We need the arm that carries the left drive wheel of an 82 kg store robot and lets it follow the floor. Datum: the axle's axis; x outward from the robot's middle, y rearward, z up.

It swings on a 10 mm pin at y = −120, z = −20. The pin's block, centred on x = 127.5, is 48.6 wide over its bush flanges and 32 deep. The axle runs in two 6203 bearings (17 × 40 × 12). A gearbox, 64 square, bolts against the face at x = 95 with M5 threads at (±25, ±25) and a 40 mm spigot, 3 long. The wheel's rim starts at x = 170; its 24 mm hub reaches in to x = 156.

A 38 mm spring presses down at x = 120 above the axle with 88 N, round a 25 mm buffer. The wheel falls 10 mm, until the arm lands on a plate at z = −45. At worst one wheel carries 804 N at x = 190. Thirty a year.

One milled piece of 6061-T6 holds bearings, gearbox and pivot in line; at 30 a year a casting tool would not pay.

The housing is a 64 mm square block, 65 wide, to match the gearbox. Both bearings share one 40 mm bore, cut from the gearbox side up to a 4 mm lip, so they cannot be out of line. The gearbox screws pass right through from the wheel's side, their heads sunk 5.5 mm.

From the block a beam 24 mm deep runs forward along the bottom, blended with an 11 mm radius, and ends in a fork with 8 mm ears. The 804 N acts 70 mm outboard of the buffer and twists the arm with 56 N m. Across ears 57 apart that is 987 N each; over 22 mm to the fork's root it gives about 28 MPa, far below yield.

The spring sits in a pocket 6 mm deep, which leaves 6 mm above the bearing bore. The flat underside's rear edge, 32 mm behind the axle, lands on the plate and ends the fall.

The part in build123d (millimetres):

```python
"""Left swing arm."""

import functools
from build123d import *

BLOCK_X, BLOCK_HALF, BLOCK_LIP, LIP_D = (95, 160), 32, 4, 35  # the end of the swing arm that holds the bearings
WHEEL_BEARING = (17, 40, 12)  # 6203
GEARBOX_HOLES = 50
GEARBOX_SEAT = (9.5, 5.5)
ARM_LONG = 120
ARM_T = 24
ARM_BLEND = 11
FORK_EAR = 8
FORK_DEEP = 22
FORK_R = 6.5
ARM_W, ARM_X, ARM_DROP = BLOCK_X[1] - BLOCK_X[0], sum(BLOCK_X) / 2, BLOCK_HALF - ARM_T / 2
PIVOT_D = 10
SPRING_X = 120
SPRING_D = 38
SPRING_SEAT = 6
CLEAR = {3: 3.4, 4: 4.5, 5: 5.5, 6: 6.6, 8: 9}
DOWN = (0, 0, -1)
RIGHT = (1, 0, 0)
LEFT = (-1, 0, 0)
LOW = (Align.CENTER, Align.CENTER, Align.MIN)


def facing(point, way):
    """The place at a point, with its z along a way."""
    return Location(Plane(point, x_dir=(0, 1, 0) if abs(way[0]) > 0.9 else (1, 0, 0), z_dir=way))


def grid(wide, high, x=0.0, y=0.0):
    """The corners of a rectangle, or its two ends if one size is nought."""
    return [(x + u, y + v) for u in sorted({-wide / 2, wide / 2}) for v in sorted({-high / 2, high / 2})]


def boss(d, long, way, points, mode=Mode.ADD):
    with Locations(*[facing(p, way) for p in points]):
        Cylinder(d / 2, long, align=LOW, mode=mode)


def bore(d, deep, way, points):
    boss(d, deep, way, points, Mode.SUBTRACT)


GEARBOX_SCREWS = grid(GEARBOX_HOLES, GEARBOX_HOLES)


@functools.cache
def make_left_swing_arm():
    """Bearing housing, beam and fork in one. The gearbox is screwed on from the wheel's side; the rear lower edge lands on the floor plate and ends the droop."""
    h, beam, (seat_d, seat_deep) = BLOCK_HALF, ARM_T - BLOCK_HALF, GEARBOX_SEAT
    with BuildPart() as arm:
        with BuildSketch(Plane.YZ.offset(BLOCK_X[0])) as side:
            with BuildLine():
                Polyline((-ARM_LONG, -h), (h, -h), (h, h), (-h, h), (-h, beam), (-ARM_LONG, beam))
                ThreePointArc((-ARM_LONG, beam), (-ARM_LONG - ARM_T / 2, -ARM_DROP), (-ARM_LONG, -h))
            make_face()
            fillet(side.vertices().sort_by_distance((-h, beam, 0))[0], ARM_BLEND)
        extrude(amount=ARM_W, dir=RIGHT)
        with BuildSketch(Plane.XY.offset(-h)):
            with Locations((ARM_X, -ARM_LONG)):
                RectangleRounded(ARM_W - 2 * FORK_EAR, 2 * FORK_DEEP, FORK_R)
        extrude(amount=ARM_T, mode=Mode.SUBTRACT)
        bore(PIVOT_D, ARM_W, RIGHT, [(BLOCK_X[0], -ARM_LONG, -ARM_DROP)])
        bore(WHEEL_BEARING[1], ARM_W - BLOCK_LIP, RIGHT, [(BLOCK_X[0], 0, 0)])
        chamfer(arm.faces().sort_by(Axis.X)[0].inner_wires().edges(), 0.5)
        bore(LIP_D, BLOCK_LIP, LEFT, [(BLOCK_X[1], 0, 0)])
        bore(CLEAR[5], ARM_W, RIGHT, [(BLOCK_X[0], y, z) for y, z in GEARBOX_SCREWS])
        bore(seat_d, seat_deep, LEFT, [(BLOCK_X[1], y, z) for y, z in GEARBOX_SCREWS])
        bore(SPRING_D + 1, SPRING_SEAT, DOWN, [(SPRING_X, 0, h)])
    return arm.part


result = make_left_swing_arm()
```
